- Job: carries a tailstock's sliding quill 100 ± 0.05 mm above a router table.
- Quill: hardened steel, 24.96 mm across, 110 long. It slides parallel to the table and stands 8 to 43 mm out of the front face; play about 0.03.
- Rear cap: shoulder seats 115 mm behind the front face. Its register is 30.97 across and 3 long; its M30 x 1.5 thread ends 12.5 in from the shoulder.
- On one side, square to the axis: an M8 clamping stud 15 mm and an M8 guide screw 57.5 mm behind the front face.
- On top: two press-in oilers, 6 x 6, at 22.5 and 92.5 mm.
- Table: M8 bolts in two T-slots along the axis, 70 to 80 mm apart.
- Loads: 400 N thrust, 4,200 N if abused; 250 N sideways.
- At most 2.3 kg; 3,000 a year; little tooling money.

The mass limit rules out solid iron, and one constant section suits 3,000 a year: an extruded 6063-T6 bar, sawn and faced to 115 mm, costs one die and no cores. It weighs about 2.1 kg.

The foot is 100 x 14 mm, the web 44 wide and the head 56 wide. That leaves 15.5 mm beside the bore for the two M8 threads.

Three open slots in each edge, 8.5 wide and 20 deep, let a bolt sit from 34.25 mm off the centreline outwards. T-slots at 35 to 40 mm are covered. Thrust runs along the T-slots, so the bolts hold it by clamping alone.

An extruded face can be some tenths of a millimetre out of flat, too much for a height of 100 ± 0.05 mm. So the die leaves 1 mm extra on the underside, which is milled flat first, and the bore is set out from that face.

The bore is cut to 25 mm. Anodising against wear closes it by 0.01, leaving 0.03 of play. Behind it come the M30 x 1.5 thread, 17 deep, and a 31 mm register, 3.5 deep, bored in the same set-up so the cap lines up. The rear face, on which the cap's shoulder seats, is faced there too. With the quill right out, 67 mm of it is still guided. Oilways of 3 mm lead down from the oilers.

The model, in CadQuery:

```python
"""Body."""

import cadquery as cq

EDGE = 0.5
HSS_POINT = 118
BODY_L, CENTRE_H = 115, 100
BODY_H, HEAD_H, SLOPE_H, FOOT_T, CORNER_R = 131, 60, 3, 14, 0.8
HEAD_W, WEB_W, FOOT_W = 56, 44, 100
SLOTS, SLOT_PITCH, SLOT_W, SLOT_DEPTH = 3, 38.5, 8.5, 20
BORE_D = 25
CAP_THREAD, CAP_PITCH, CAP_TAP_DEPTH, CAP_CORE_DEPTH = 30, 1.5, 17, 19.5  # M30 x 1.5
REGISTER_D, REGISTER_DEPTH = 31, 3.5  # centres the cap on the bore
SIDE_THREAD = 8
LOCK_AT, GUIDE_AT = 15, 57.5  # from the front face
OILER_D = 6
OILER_PITCH, OILER_DEPTH, OILWAY_D = 70, 7, 3  # the front one oils the quill, the rear one the feed screw that drives it
FRONT, REAR = -BODY_L / 2, BODY_L / 2


def body_outline():
    """Corners (y, z) of the extruded section."""
    chin = BODY_H - HEAD_H
    half = [(FOOT_W / 2, 0), (FOOT_W / 2, FOOT_T), (WEB_W / 2, FOOT_T),
            (WEB_W / 2, chin - SLOPE_H), (HEAD_W / 2, chin), (HEAD_W / 2, BODY_H)]
    return half + [(-y, z) for y, z in reversed(half)]


body = (
    cq.Workplane("YZ")
    .polyline(body_outline())
    .close()
    .extrude(BODY_L / 2, both=True)
    .edges("|X and (not <Z)")
    .fillet(CORNER_R)
)
body = (
    body.copyWorkplane(cq.Workplane("XY"))
    .rarray(SLOT_PITCH, FOOT_W, SLOTS, 2)
    .slot2D(2 * SLOT_DEPTH, SLOT_W, 90)
    .cutBlind(FOOT_T)
)
body = (
    body.copyWorkplane(cq.Workplane("YZ", origin=(REAR, 0, CENTRE_H)))
    .pushPoints([(0, 0)])
    .hole(BORE_D, BODY_L)
    .pushPoints([(0, 0)])
    .cboreHole(CAP_THREAD - CAP_PITCH, CAP_THREAD, CAP_TAP_DEPTH, CAP_CORE_DEPTH)
    .pushPoints([(0, 0)])
    .cskHole(REGISTER_D, REGISTER_D + 2 * EDGE, 90, REGISTER_DEPTH)
)
body = (
    body.copyWorkplane(cq.Workplane("ZX", origin=(FRONT, HEAD_W / 2, CENTRE_H)))
    .pushPoints([(0, at) for at in (LOCK_AT, GUIDE_AT)])
    .hole(SIDE_THREAD, HEAD_W / 2)
)
body = (
    body.copyWorkplane(cq.Workplane("XY", origin=(0, 0, BODY_H)))
    .rarray(OILER_PITCH, 1, 2, 1)
    .hole(OILER_D, OILER_DEPTH)
    .copyWorkplane(cq.Workplane("XY", origin=(0, 0, BODY_H - OILER_DEPTH)))
    .rarray(OILER_PITCH, 1, 2, 1)
    .cskHole(OILWAY_D, OILER_D, HSS_POINT, BODY_H - OILER_DEPTH - CENTRE_H)
)

result = body
```
